The rudder's blade hangs on an upright shaft that a servo turns from below, 35° each way. Design that shaft. Heights are from the servo's top face.

- Servo: output shaft 10 mm in diameter, standing 20 mm up, cross-drilled for a 4 mm spring pin at 12 mm. Torque 10 N·m, peak 16.
- Lower plain bush: from 29 to 41 mm. Upper: from 191 to 203 mm. Both have a 16.04 mm bore once fitted, run in sea water and are polymer.
- Blade: between the bushes, held by two M5 through-bolts at 90 and 140 mm. With the rudder amidships, these bolts and the servo's pin all run athwartships.

The shaft goes in from above, through both bushes, after the blade is in place. It must come out the same way. Twelve a year.

The stock is one plain diameter from end to end, because it has to slide down through both bushes and the blade. Bright 316 bar is turned at its ends and ground to 15.96 mm, which leaves 0.08 mm of play. Stainless gives the polymer bushes a hard, clean surface in sea water.

It is 202 mm long and starts 2 mm above the servo's face, so it does not rub. The lower end has a 10.1 mm socket, 20 mm deep, that slips over the servo's shaft. A 4 mm cross hole takes the pin, and no separate coupling is needed.

The socket's wall is 2.9 mm. At 16 N·m it sees about 24 MPa in shear away from the pin hole, low for 316.

The blade's bolts pass through 5.1 mm holes. This close fit limits how far the bolts can shift in the stock as the steering reverses.

The stock's top stands only 1 mm above the upper bush, so a plain end would give no grip to pull it out again. Its top end therefore has an M6 thread, 12 mm deep on the axis, for a screw to pull it by.

The model, in build123d:

```python
"""Rudder stock. z runs up, with the servo's top face at z = 165; y runs athwartships."""

import math
from collections import namedtuple
from build123d import *

PORT, DOWN = (0, 1, 0), (0, 0, -1)
PITCH = {3: 0.5, 4: 0.7, 5: 0.8, 6: 1, 8: 1.25, 10: 1.5, 12: 1.5, 16: 1.5, 20: 1.5, 22: 1.5}  # fine from M12
RUNNING_PLAY = 0.04
PIN_D = 4
STOCK_D = 16
STOCK_Z = (167, 369)
STOCK_TAP = (6, 12)  # thread and depth in its top end, for a screw to pull it by
RUDDER_BOLT_Z = (255, 305)
SERVO_SHAFT = (10, 20)
SERVO_PIN_Z = 177
Drilling = namedtuple("Drilling", "at along d depth tapped blind", defaults=[False, False])


def drill(holes):
    """Cuts holes in the piece that is being built. A thread is drawn at its major diameter, over three more pitches of its tap drill."""
    tools = []
    for hole in holes:
        plane = Plane(origin=hole.at, z_dir=hole.along)
        tools.append(Solid.make_cylinder(hole.d / 2, hole.depth, plane))
        if hole.tapped:
            tools.append(Solid.make_cylinder(tap_drill(hole.d) / 2, 3 * PITCH[hole.d], plane.offset(hole.depth)))
    add(tools, mode=Mode.SUBTRACT)


def tap_drill(d):
    return round(d - PITCH[d] + 0.01, 1)


def outline(corners):
    """A polygon's face; a corner (x, y, r) is rounded."""
    points = [c[:2] for c in corners]
    turn = sum(a[0] * b[1] - b[0] * a[1] for a, b in zip(points, points[1:] + points[:1]))
    with BuildSketch() as sketch:
        Polygon(*(points if turn > 0 else points[::-1]), align=None)
        for x, y, r in (c for c in corners if len(c) > 2):
            fillet(sketch.vertices().sort_by_distance((x, y, 0))[0], r)
    return sketch.sketch.face()


def turned(profile, mode=Mode.ADD):
    """Adds the solid of a profile (r, z) about z."""
    revolve(Plane.XZ * outline(profile), Axis.Z, mode=mode)


def bore(d, z0, z1, lead=0.5):
    """A through bore's profile with a lead-in at both mouths, from z0 to z1."""
    step = math.copysign(lead, z1 - z0)
    return [(d / 2 + lead, z0), (d / 2, z0 + step), (d / 2, z1 - step), (d / 2 + lead, z1)]


def rod(d, z0, z1, lead=0.5):
    """A plain diameter's profile, chamfered at both ends."""
    return [(d / 2 - lead, z0), (d / 2, z0 + lead), (d / 2, z1 - lead), (d / 2 - lead, z1)]


def cross_hole(outside, z, d=PIN_D):
    return Drilling((0, -outside / 2, z), PORT, d, outside)


STOCK_SOCKET = (SERVO_SHAFT[0] + 0.1, SERVO_SHAFT[1])
STOCK_DRILLING = [cross_hole(STOCK_D, SERVO_PIN_Z)] + [cross_hole(STOCK_D, z, 5.1) for z in RUDDER_BOLT_Z] + [Drilling((0, 0, STOCK_Z[1]), DOWN, *STOCK_TAP, True)]

with BuildPart() as stock:
    socket = bore(STOCK_SOCKET[0], *STOCK_Z)[1::-1]
    turned([(0, STOCK_Z[0] + STOCK_SOCKET[1]), (STOCK_SOCKET[0] / 2, STOCK_Z[0] + STOCK_SOCKET[1]), *socket, *rod(STOCK_D - RUNNING_PLAY, *STOCK_Z), (0, STOCK_Z[1])])
    drill(STOCK_DRILLING)

result = stock.part
```
